Behind the roll motor of a drone's camera gimbal is an open ring. This cap closes it and protects the cables inside.

Datum: the ring's rear face, on the motor's axis.

- Ring: 20.6 mm outside, bore 18.02 mm.
- Cables enter through a gap 4.9 mm wide in the top of the ring's wall; their nearest side is 0.5 mm inside the datum there.
- Further in, they turn toward the hollow motor shaft and come within 0.2 mm of the datum. They must not be pinched or rubbed.
- The cap goes on last, after the cables are laid, and is in plain sight.
- It carries no load beyond knocks in handling.
- Outdoors, -10 to 40 °C.
- 4,000 are needed a year.

A round lid at this volume is quickest turned from bar, with no mould to buy. Aluminium 6061 turns cleanly and takes an anodised finish, which suits a visible part outdoors.

The rim is 20.4 mm across, 0.1 mm inside the ring's edge all round, so a small error in centring doesn't show as a step. A spigot of 17.94 mm centres the cap in the bore with 0.08 mm to spare, and the cap is bonded there. The spigot is only 0.45 mm deep, which is enough to centre a cap that carries no load. The cables cross the wall 0.5 mm down, so the square edge of an unbroken spigot would be only 0.05 mm from them. They can shift by more than that as the gimbal rolls, and it would rub them. The spigot therefore has a notch over the gap, milled down to the rim's underside on the same lathe, with its edges broken. This leaves the cables 0.5 mm. The notch is 8 mm wide against the gap's 4.9 mm, so the cap can be set by eye when it is bonded, up to 10° out.

Inside the spigot the cap is hollowed to 0.5 mm beyond the ring's face. This leaves 0.7 mm over the cables where they turn. The remaining top is 0.8 mm thick, with a bevelled edge.

The part in build123d (millimetres):

```python
"""Gimbal cap."""

import math
from build123d import *

END_CAP = ((0, 0.5), (8.2, 0.5), (8.2, -0.45), (8.97, -0.45), (8.97, 0), (10.2, 0), (10.2, 0.7), (9.5, 1.3), (0, 1.3))
NOTCH = 8  # width of the cables' way through the spigot; +y is set over the gap in the ring


def outline(corners, z=0.0, inset=0.0):
    """A polygon of (x, y, corner radius), moved in by inset."""
    points = [Vector(c[0], c[1], z) for c in corners]
    hand = math.copysign(1, sum(a.cross(b).Z for a, b in zip(points, points[1:] + points[:1])))
    arcs, edges = [], []
    for k, corner in enumerate(corners):
        u, v = (points[k] - points[k - 1]).normalized(), (points[(k + 1) % len(points)] - points[k]).normalized()
        turn, left = math.atan2(u.cross(v).Z, u.dot(v)), Vector(0, 0, 1).cross(u + v).normalized()
        tip = points[k] + left * (hand * inset / math.cos(turn / 2))
        r = max(corner[2] - hand * math.copysign(1, turn) * inset, 0.3) if len(corner) > 2 and corner[2] else 0
        run = r * abs(math.tan(turn / 2))
        arcs.append((tip - u * run, tip + left * math.copysign(r / math.cos(turn / 2) - r, turn), tip + v * run, r))
    for (a, m, b, r), after in zip(arcs, arcs[1:] + arcs[:1]):
        edges += [Edge.make_three_point_arc(a, m, b)] if r else []
        edges += [Edge.make_line(b, after[0])] if (after[0] - b).length > 1e-6 else []
    return Wire(edges)


def half_section(profile):
    """A profile of (radius, z, corner radius) to revolve about z."""
    return Plane.XZ * Face(outline(profile))


profile = END_CAP

with BuildPart() as piece:
    revolve(half_section(profile), Axis.Z)
    with Locations((0, 8, 0)):
        Box(NOTCH, 3, 1, align=(Align.CENTER, Align.CENTER, Align.MAX), mode=Mode.SUBTRACT)  # down to the rim's underside; edges broken

result = piece.part
```
